Five motor drivers and a control board need a housing on the left flank of a greenhouse robot. A separate lid will close its front and ends.

Datum: the frame's face, mid-length of the box, and the waist rail's centre line; y to the rear, z up.
- M4 slot nuts: waist rail (-140, 0); top rail (±140, 125).
- A tyre's top is at z -20. The deck is at z 135 and overhangs the frame by 65 mm.
- Drivers 42 mm deep, 80 mm tall, at y -118 to -14, every 26 mm. Screws at z 1 and 91.
- Board 120 x 80 mm, middle (105, 40), holes 110 x 70 mm apart.
- All stand on 8 mm standoffs.
- Cables enter from the frame through 30 mm grommets at y -150, 30 and 130, z 95. They leave upward through a 40 mm seal, 30 mm out, y 20.
- The lid takes four M3 screws.
- Drips. Two a year.

A driver on its standoff is 50 mm deep and the deck overhangs by 65, so I make the box 60 mm deep. It is 340 mm long and 143 mm high, which leaves 10 mm above the tyre and 2 mm below the deck.

One piece of 2 mm 5052 aluminium, laser cut, bent four times and powder coated, gives back, floor, roof and two lips. The ends stay open for the lid to close, which saves corner joints.

Full-length lips would hide the screws behind them, so each is cut back to two 30 mm tabs with a pressed-in nut for the lid. The top tabs leave the top rail's screws free, and the lower ones the drivers' and the board's. The waist rail's screw still lies behind a tab and needs a short angled key.

Beside its tabs the roof runs out flat to the full 60 mm, where it meets the lid. Cut back with the lip, it would end 54 mm out and leave a 6 mm slot behind the lid. The deck reaches only 5 mm past that slot, and a drip that creeps round the deck's edge could fall in. A relief cut 2 mm wide and 6 mm deep on each side of a tab lets the tab bend on its own. I have the roof's four relief cuts filled flush with sealant after coating, or drips would still get in there. The floor is cut back beside its tabs, and its 6 mm slot stays as a drain.

The standoffs are pressed into the back, so no screw heads stand out toward the frame. The roof's hole is 42 mm, so the cables pass freely up into the seal.

The part in CadQuery (millimetres):

```python
"""Driver box. Each lip is cut back to two tabs, so that a screwdriver reaches the screws behind it, all but the waist rail's.

x = 0 is the frame's face, with the box toward -x, and y = 0 is the box's mid-length. z is the height above the floor: the waist rail's centre line is at 300.
INLETS_Y and OUTLET count from the robot's own origin, 140 inward and 70 forward of this one.
"""

import cadquery as cq

SIDES = (-1, 1)
SHEET = 2  # panels, trays and brackets
HALF_WIDTH = 140
PROFILE = 20
FRAME_TOP = 435
TOP_RAIL_Z = FRAME_TOP - PROFILE / 2
WAIST_Z = 300
BOX_Y, BOX_L, BOX_Z, BOX_DEPTH, BOX_LIP, BOX_SCREWS_Y = 70, 340, (290, 433), 60, 16, (-140, 140)
LID_TABS_Y, LID_TAB_W = ((-150, 25), (-105, 105)), 30  # below and above
DRIVERS_Y = (-118, -92, -66, -40, -14)
DRIVERS_Z = 346
DRIVER_SCREWS = 90
BOARD_SCREWS = (110, 70)
BOARD_AT = (105, 340)
INLETS_Y = (-80, 100, 200)
INLET_Z = 395
OUTLET = (-170, 90)
OUTLET_D = 40
CABLE_HOLE = 30
CLEARANCE = {2: 2.4, 3: 3.4, 4: 4.5, 5: 5.5, 6: 6.6, 8: 9}
CLINCH = {3: (4.2, 6.3, 1.5), 6: (8.7, 11, 4)}  # hole, across, high
STANDOFF_HOLE = 4.2


def slab(xs, ys, zs):
    """A box between three pairs of faces; a single number is a width about the middle."""
    spans = [v if isinstance(v, tuple) else (-v / 2, v / 2) for v in (xs, ys, zs)]
    size = [high - low for low, high in spans]
    return cq.Workplane("XY").box(*size, centered=False).translate(tuple(low for low, high in spans))


def corners(a, b):
    return [(i * a / 2, j * b / 2) for i in SIDES for j in SIDES]


LID_SCREWS = [(y, z - s * (BOX_LIP - 5)) for s, z, tabs in zip(SIDES, BOX_Z, LID_TABS_Y) for y in tabs]
BOARD_POSTS = [(BOARD_AT[0] + y, BOARD_AT[1] + z) for y, z in corners(*BOARD_SCREWS)]
DRIVER_POSTS = [(y, DRIVERS_Z + s * DRIVER_SCREWS / 2) for y in DRIVERS_Y for s in SIDES]
RAIL_SCREWS = [(y, TOP_RAIL_Z) for y in BOX_SCREWS_Y] + [(BOX_SCREWS_Y[0], WAIST_Z)]
INLETS = [(y - BOX_Y, INLET_Z) for y in INLETS_Y]

low, high = BOX_Z

# bent sheet, with an inside radius of one thickness
inside = slab((SHEET - BOX_DEPTH, -SHEET), BOX_L, (low + SHEET, high - SHEET)).edges("|Y").fillet(SHEET)
box = (
    slab((-BOX_DEPTH, 0), BOX_L, BOX_Z)
    .edges("|Y").fillet(2 * SHEET)
    .cut(inside)
    .cut(slab((-BOX_DEPTH, SHEET - BOX_DEPTH), BOX_L, (low + BOX_LIP, high - BOX_LIP)))
)

# lips cut back to their tabs
lip_x = (-BOX_DEPTH, 3 * SHEET - BOX_DEPTH)
for lip, tabs in zip(((low, low + BOX_LIP), (high - BOX_LIP, high)), LID_TABS_Y):
    ends = [-BOX_L / 2 - SHEET, *[y + s * LID_TAB_W / 2 for y in tabs for s in SIDES], BOX_L / 2 + SHEET]
    for gap in zip(ends[::2], ends[1::2]):
        box = box.cut(slab(lip_x, gap, lip))
        if lip[1] == high:  # the roof runs on to the lid, but for a relief cut on each side of a tab, which is sealed after coating
            box = box.union(slab(lip_x, (gap[0] + SHEET, gap[1] - SHEET), (high - SHEET, high)))

# holes in the back
for d, points in (
    (CLEARANCE[4], RAIL_SCREWS),
    (STANDOFF_HOLE, BOARD_POSTS + DRIVER_POSTS),
    (CABLE_HOLE, INLETS),
):
    box = box.cut(cq.Workplane("YZ").pushPoints(points).circle(d / 2).extrude(-SHEET))

# lid screws, in the tabs
box = box.cut(
    cq.Workplane("YZ", origin=(-BOX_DEPTH, 0, 0))
    .pushPoints(LID_SCREWS)
    .circle(CLINCH[3][0] / 2)
    .extrude(SHEET)
)

# outlet, in the roof
box = box.cut(
    cq.Workplane("XY", origin=(0, 0, high))
    .center(OUTLET[0] + HALF_WIDTH, OUTLET[1] - BOX_Y)
    .circle((OUTLET_D + 2) / 2)
    .extrude(-SHEET)
)

result = box
```
